Oil and fuel tanks of folded 3.04 mm steel sheet need threaded openings: a drain in each floor, and a return filter on the end of each oil tank. One part serves both. Datum: the tank's outer face.

- Hole in the sheet: 36.3 mm.
- Thread: M27×2 with the O-ring seat of ISO 6149. The plug's stud is 18.5 mm long and its head is 5 mm high; the filter's stud is 16 mm long.
- Below the drain, the vehicle's floor lies 23.6 mm from the datum. Boss and plug head must fit above it. The plug is reached and taken out through an M60×2 opening in that floor, straight under the drain and closed by a plug of its own.
- The tank must empty fully through the drain.
- The filter weighs 0.9 kg and is changed by hand.
- The tank is not under pressure, and must be tight.
- 120 a year.

A weldable boss turned from S235 bar suits the sheet it joins.

A 36 mm spigot, 3.04 mm long, centres it in the hole and ends flush with the inside of the tank, so no rim holds back the last oil. A shoulder 50 mm across lies on the outer face and takes the weld, 11.5 mm from the thread, which limits how far the seam's heat pulls it.

Height is the tight dimension. At 16 mm plus a 5 mm plug head, 2.6 mm remains above the vehicle's floor. With the spigot, the bore is 19 mm long. The plug's 18.5 mm stud therefore ends just inside the tank wall and does not stand up in the drain.

At the mouth a 15° cone opens to 29.4 mm for the O-ring. It is cut in the same chucking as the thread's bore and the face, so that all three are true to each other.

The part in OpenSCAD (millimetres):

```openscad
// Port boss.

$fn = 96;

SKIN = 3.04;
PORT_M = 27;

// the O-ring's seat in each port, ISO 6149-1
CONE_OVER = 2.4;
CONE_DEPTH = 3.1;
CONE_ANGLE = 15;

BOSS_H = 16;
BOSS_SPIGOT = 36;

// The inside of an ISO 6149 port: its thread, then the O-ring's cone.
function port_bore(d, floor, mouth) =
    let (step = CONE_OVER / 2 - CONE_DEPTH * tan(CONE_ANGLE))
    [
        [d / 2, floor],
        [d / 2, mouth - CONE_DEPTH - step],
        [d / 2 + step, mouth - CONE_DEPTH],
        [(d + CONE_OVER) / 2, mouth]
    ];

function reversed(points) = [for (k = [len(points) - 1 : -1 : 0]) points[k]];

BOSS_OUT = [
    [BOSS_SPIGOT / 2, -SKIN],
    [BOSS_SPIGOT / 2, 0],
    [BOSS_SPIGOT / 2 + 7, 0],
    [BOSS_SPIGOT / 2 + 7, BOSS_H - 1],
    [BOSS_SPIGOT / 2 + 6, BOSS_H]
];
BOSS_IN = port_bore(PORT_M, -SKIN, BOSS_H);

module turned(outside, inside) {
    rotate_extrude()
        polygon(concat(outside, reversed(inside)));
}

turned(BOSS_OUT, BOSS_IN);
```
